Four of these parts hold down each coil of an oil-filled transformer, two in front and two behind, by carrying 8 kN each from a pressboard ring on the coil up to the earthed steel clamp of the upper yoke, 38.8 mm above the ring. Each is centred 115 mm to one side of the limb's axis; the clamp's flat underside runs from 130.5 to 200 mm out from the axis, but the high-voltage layers to be pressed reach a radius of 188 mm about centres 40 mm in front and 60 mm behind. At the rear, steel nut bars on live copper stand 208 mm out, from 28 mm above the ring upward, and must not be touched; the parts should fit front and rear alike, work in oil at up to 100 °C, and number 2400 a year.

The block bridges a live coil and an earthed clamp, so it must insulate as well as bear load. Densified wood does both and can be sawn from planed bar 38.8 thick.

The base is 90 x 90 and reaches from 130.5 to 220.5 out, past the outermost layers below it in front and onto them behind. A square block of that length would run 12 into the nut bars. I therefore mitre the outer end by 30°, which takes 22.4 off the top and leaves about 3 clear of the bars' lower edge. The top is then 67.6 long and still lies wholly under the clamp's flange.

The pressure there is 8000 / (90 x 67.6) = 1.3 MPa. Only the rear needs the mitre, but with it on every block there is one part to saw and no wrong place for it.

The model, in OpenSCAD:

```openscad
// Pressure block. Between a top ring and an upper clamp; the bevel on its overhanging end clears the nut bars at the rear.
// Origin in the middle of the base, 175.5 out from the limb's axis and 115 to one side; +y points outward, to the bevelled end.

$fn = 96;

WINDOW_H = 600;
LIMB_W = 200;
YOKE_SPAN = WINDOW_H + LIMB_W;
CLAMP_H = 152.4;
CLAMP_GAP = YOKE_SPAN - CLAMP_H;
COIL_H = 540;
PRESS_RING_T = 15;
BLOCK_W = 90;
BLOCK_BEVEL = 30;
COIL_ROOM = (CLAMP_GAP - COIL_H) / 2;
BLOCK_H = COIL_ROOM - PRESS_RING_T;

half = BLOCK_W / 2;
fall = BLOCK_H * tan(BLOCK_BEVEL);

module side() {
    polygon([[-half, 0], [half, 0], [half - fall, BLOCK_H], [-half, BLOCK_H]]);
}

module block() {
    rotate([90, 0, 90])
        linear_extrude(height = BLOCK_W, center = true)
            side();
}

block();
```
